- Hangs under a moving table and meets a shock absorber at either end of travel.
- Datum: the table's underside, on the stops' line, at the carriage's middle.
- Table: three M4 screws come down through it at x −36, −4 and 28.
- Absorber caps: 9 mm across, centred 13.5 mm below the datum, faces 161 mm either side of the guide's middle.
- The carriage's middle works over ±115 mm. Contact must come 1 mm after that.
- The stop blocks' toes pass 21 mm below the datum. A wall stands 8 mm to one side, and a magnet track 16 mm to the other.
- Worst stop: 520 N on one cap. It happens rarely.
- Clean room; no burrs or flakes.
- 200 needed each year.

Travel fixes the length: 2 × (161 − 1 − 115) = 90 mm between the two striking faces. A plain block does the rest, so it is milled from 6061-T6 flat bar, tumbled to take off burrs, and anodised.

- Depth 19 mm covers the whole cap, which ends 18 mm down, and passes 2 mm above the toes.
- Width 12 mm covers the 9 mm cap and leaves 2 mm to the wall.
- The force acts 13.5 mm below the table: 520 N × 13.5 mm = 7 N m. Over a 90 mm base, the most loaded of the three M4 screws sees only about 70 N of extra pull.
- The threads are 8.5 mm deep, about twice the screw's diameter, which suits aluminium. They open only at the top, so the striking faces and the underside stay whole.

CAD program (build123d, mm):

```python
"""Stop dog."""

import itertools
from typing import NamedTuple
from build123d import *

UP = (0, 0, 1)
HANGING = (Align.CENTER, Align.CENTER, Align.MAX)


class Thread(NamedTuple):
    """An ISO thread with its ISO 4762 head and the holes that take it."""
    d: float
    pitch: float
    clearance: float
    counterbore: float
    head: float
    key: float


M4 = Thread(4, 0.7, 4.5, 8, 7, 3)
STROKE, OVERRUN = 230, 1  # between the limit marks, and from each to its shock absorber
CAP_X = 161
DOG_L, DOG_W, DOG_H = 2 * (CAP_X - OVERRUN) - STROKE, 12, 19
DOG_SCREW_X = (-36, -4, 28)


class Holes(NamedTuple):
    """Like holes in one face; the mouth is widened if they are sunk, tapped or reamed."""
    name: str
    face: tuple
    mouths: list
    d: float
    depth: float
    kind: str = "plain"
    mouth_d: float = 0
    mouth_depth: float = 0
    through: bool = False


def grid(*axes):
    return list(itertools.product(*[a if isinstance(a, (list, tuple)) else [a] for a in axes]))


def tapped(name, face, mouths, thread, length, depth=None):
    return Holes(name, face, mouths, round(thread.d - thread.pitch, 2), depth or length + 3 * thread.pitch, "tapped", thread.d, length)


def named(*features):
    return {feature.name: feature for feature in features}


DOG_HOLES = named(tapped("table", UP, grid(DOG_SCREW_X, 0, 0), M4, 8.5))


def drill(*patterns):
    """Cuts hole patterns in the part that is being built."""
    for holes in patterns:
        with Locations(*[Plane(mouth, z_dir=holes.face) for mouth in holes.mouths]):
            Cylinder(holes.d / 2, holes.depth, align=HANGING, mode=Mode.SUBTRACT)
            if holes.mouth_d:
                Cylinder(holes.mouth_d / 2, holes.mouth_depth, align=HANGING, mode=Mode.SUBTRACT)


with BuildPart() as dog:
    Box(DOG_L, DOG_W, DOG_H, align=HANGING)
    drill(*DOG_HOLES.values())

result = dog.part
```
